A 76 mm rubber wheel with a nominal 1/2 in bore, 13.0 mm in fact, turns on this piece, at the rear of a mobile machine base. The piece sits between two powder-coated steel faces 34.8 mm apart, and an M6 bolt through it draws the faces together. The wheel's 29 mm hub and a 4.8 mm spacer share the length and must stay free when the bolt is tight. The wheel load reaches 1,040 N. The base is pushed by hand a few times a week, indoors, with some dust and damp. The yearly need is 10,000.

If the bolt carried the wheel directly, tightening it would pinch the hub, and 9 N m of bending would put about 430 MPa in a 6 mm shank. A sleeve solves both. It is steel tube, 12.7 mm outside to suit the bore, with a 3 mm wall, which leaves a 6.7 mm bore for the bolt. The same moment, 1,040 x 34.8 / 4, then gives about 49 MPa.

It is sawn to 34.4 mm, 0.4 mm short of the gap, so that it still slips in once the faces are coated. The bolt closes the rest. The hub and spacer take 33.8 mm, so the wheel keeps its side play. The sleeve is tumbled to clear burrs from the ends and zinc plated, since paint would wear off under the wheel.

The part in CadQuery (millimetres):

```python
"""Axle sleeve."""

import cadquery as cq

THIN = 2.66
HOUSING_OUT = 37.5
SLEEVE_D, SLEEVE_SHORT = 12.7, 0.4  # sleeves are sawn short, to slip in after the coat; their nuts close the gap
AXLE_SLEEVE_WALL = 3  # the bolt clamps it, and the wheel's 1/2 in bore runs on it
AXLE_SLEEVE_L = round(HOUSING_OUT - THIN - SLEEVE_SHORT, 1)
d = SLEEVE_D
wall = AXLE_SLEEVE_WALL
length = AXLE_SLEEVE_L

sleeve = (
    cq.Workplane("XY")
    .circle(d / 2)
    .circle(d / 2 - wall)
    .extrude(length / 2, both=True)
)

result = sleeve
```
